To find its home position, a belt-driven slide must cut the light of a fixed forked sensor exactly at the end of its travel. Take the slide's end face and the flat underside of its bridge as datum: the beam then stands 18.5 mm beyond the end face and 3.5 mm below the underside, in a fork 5 mm wide whose tips are 2 mm and whose floor is 8.5 mm below that underside. The slide offers two M3 threads in the underside, 4 and 12 mm in from its end and 5.5 mm to the left of the fork's middle, looking from the slide toward the sensor with the underside facing down. Just short of the fork and in line with it turns the belt's drive pulley, 23 mm across, and the slide passes over it; its top is 5.65 mm below the underside. In an overrun the slide goes up to 12 mm further, and nothing may strike the sensor or the pulley. Two per machine, 600 a year.

A small angle does this: one leg is screwed flat under the bridge, and the other hangs into the fork. It is laser-cut from 0.91 mm DC01 steel, bent once and zinc-plated. Steel this thin blocks the light and still keeps its shape if someone brushes against it.

The blade hangs 4.7 mm down. It passes the beam by 1.2 mm and stays 3.8 mm above the fork's floor. Over the drive pulley it has only 0.95 mm, so it must not hang much lower. It runs in the middle of the fork with 2 mm on each side, so the bend needs no close tolerance. The flat leg passes 1.1 mm above the fork's tips.

The front edge reaches 18.5 mm past the slide and does the switching. The section is the same along its whole 35 mm, so in an overrun the flag simply runs on through the open fork. The inside bend radius of 1 mm leaves a flat seat for the screw heads.

The part in build123d (millimetres):

```python
"""Flag. An angle whose short leg is the blade; x = 0 is the end of the slide that carries it."""

from build123d import *

UP = (0, 0, 1)
CUT = Mode.SUBTRACT
FLAG_T = 0.91
BEND_R = 1.5
CLEAR = {3: 3.4, 4: 4.5, 5: 5.5, 6: 6.6}
BASE_W = 444
FLAG_W, FLAG_DROP, FLAG_HOLES, FLAG_SCREW_Y, FLAG_BACK = 9.5, 4.7, (4, 12), 5.5, 16.5
SENSOR_IN = 3.5
TRAVEL = 300
X_END_T = 12
CARRIAGE_L = 90


def frame(origin, z_dir, x_dir=None):
    return Plane(origin, x_dir=x_dir or ((0, 1, 0) if abs(z_dir[0]) > 0.9 else (1, 0, 0)), z_dir=z_dir).location


def grid(xs, ys, zs):
    """All points with these coordinates; each is a number or a list."""
    xs, ys, zs = ([v] if isinstance(v, (int, float)) else v for v in (xs, ys, zs))
    return [(x, y, z) for x in xs for y in ys for z in zs]


def outline(plane, corners):
    """A sketch through corners (a, b) or (a, b, radius)."""
    with BuildSketch() as sketch:
        with BuildLine():
            Polyline(*[c[:2] for c in corners], close=True)
        make_face()
        for a, b, *radius in corners:
            if radius and radius[0]:
                fillet(sketch.vertices().sort_by_distance((a, b, 0))[0], radius[0])
    return plane * sketch.sketch


def prism(plane, corners, amount, mode=Mode.ADD):
    extrude(outline(plane, corners), amount=amount, dir=plane.z_dir, mode=mode)


def bent(path, thickness):
    """The section of a bent sheet that lies to the left of a path; a corner may give its own inner radius."""
    near, far = [], []
    for k, (a, b, *radius) in enumerate(path):
        ways = [(Vector(*q[:2]) - Vector(*p[:2])).normalized() for p, q in zip(path[max(k - 1, 0):k + 1], path[max(k, 1):k + 2])]
        shift = Vector(0, 0, 1).cross(ways[0] + ways[-1]) * (thickness / (1 + ways[0].dot(ways[-1])))
        inner = radius[0] if radius else BEND_R
        radii = (0, 0) if k in (0, len(path) - 1) else (inner + thickness, inner) if ways[0].cross(ways[-1]).Z > 0 else (inner, inner + thickness)
        near.append((a, b, radii[0]))
        far.append((a + shift.X, b + shift.Y, radii[1]))
    return near + far[::-1]


def holes(points, way, d, depth, counterbore=None, countersink=None, point=False):
    """Holes into a face that looks toward way; counterbore is (diameter, depth)."""
    top = (Align.CENTER, Align.CENTER, Align.MAX)
    with Locations(*[frame(p, way) for p in points]):
        Cylinder(d / 2, depth, align=top, mode=CUT)
        if counterbore:
            Cylinder(counterbore[0] / 2, counterbore[1], align=top, mode=CUT)
        if countersink:
            Cone(d / 2, countersink / 2, (countersink - d) / 2, align=top, mode=CUT)
        if point:
            with Locations((0, 0, -depth)):
                Cone(0, d / 2, 0.3 * d, align=top, mode=CUT)


def along_x(x):
    return Plane.YZ.offset(x)


FLAG_OUT = BASE_W / 2 - X_END_T + SENSOR_IN - TRAVEL / 2 - CARRIAGE_L / 2

with BuildPart() as blade:
    prism(along_x(-FLAG_BACK), bent([(FLAG_W, 0), (-FLAG_T / 2, 0, 1), (-FLAG_T / 2, -FLAG_DROP)], FLAG_T), FLAG_BACK + FLAG_OUT)
    holes(grid([-x for x in FLAG_HOLES], FLAG_SCREW_Y, 0), UP, CLEAR[3], FLAG_T)

result = blade.part
```
